Two heat pumps of about 5 kg each are lowered into a chiller's painted sheet-metal tunnel before its right wall is in, pushed 15 mm to the left under the left wall's ledge, then slid along the tunnel until their screw holes meet those in the walls. They need a pair of runners to stand on, one 100 mm to each side of the tunnel's middle. Heights count from the unit's underside: the floor's upper face is at 2 mm and the holes in the walls are at 54 mm. The heat pumps' threads are 49 mm above their lowest points, which are folded fins of 0.4 mm aluminium with crests 6 mm apart. In place, the heat pumps stand from 20 to 478 mm behind the front panel's face. The tunnel is free from 3 to 519 mm. The fins can reach 80 °C before a cut-out acts. At 600 chillers a year, that makes 1,200 runners.

The thickness follows from the screw holes: 54 - 49 - 2 = 3 mm. With it the threads arrive at the right height, and the fitter only has to slide the heat pump, first to the left and then lengthwise, without lifting it.

Each runner is a plain strip, 464 x 25 x 3 mm, sawn from phenolic laminate sheet and glued to the floor. Phenolic stays hard at 80 °C, so the fins do not sink in and lower the holes. It also keeps their thin aluminium edges off the painted floor while 5 kg is pushed along.

At 25 mm wide, a strip lies under about four fin crests at a time. Each heat pump puts half its weight on each strip, 5 x 9.8 / 2 = 25 N. The length covers both heat pumps, 458 mm together, with 3 mm over at each end. A strip without holes or steps needs no machining at this volume.

CAD program (build123d, mm):

```python
"""Skid: one of the two runners, its length along Y.

The origin is in the middle of its underside, which lies on the floor,
2 mm above the unit's underside.
"""

from build123d import *

T = 2
TOP = 131
BASE_T = 8
STACK_Z = TOP / 2
MODULE_T = 4
SEAT_T = 0.5
FLAT_T = 8
HOT_Z = FLAT_T / 2 + MODULE_T - SEAT_T
FIN_Z = HOT_Z + BASE_T
FIN_H = 45
SKID = (25, 464)
SKID_T = STACK_Z - FIN_Z - FIN_H - T


def off(places, z):
    return [p * Pos(0, 0, z) for p in places]


def slab(size, z0, z1, places=(Pos(),), mode=Mode.ADD):
    with Locations(*off(places, (z0 + z1) / 2)):
        Box(*size, abs(z1 - z0), mode=mode)


with BuildPart() as skid:
    slab(SKID, 0, SKID_T)

result = skid.part
```
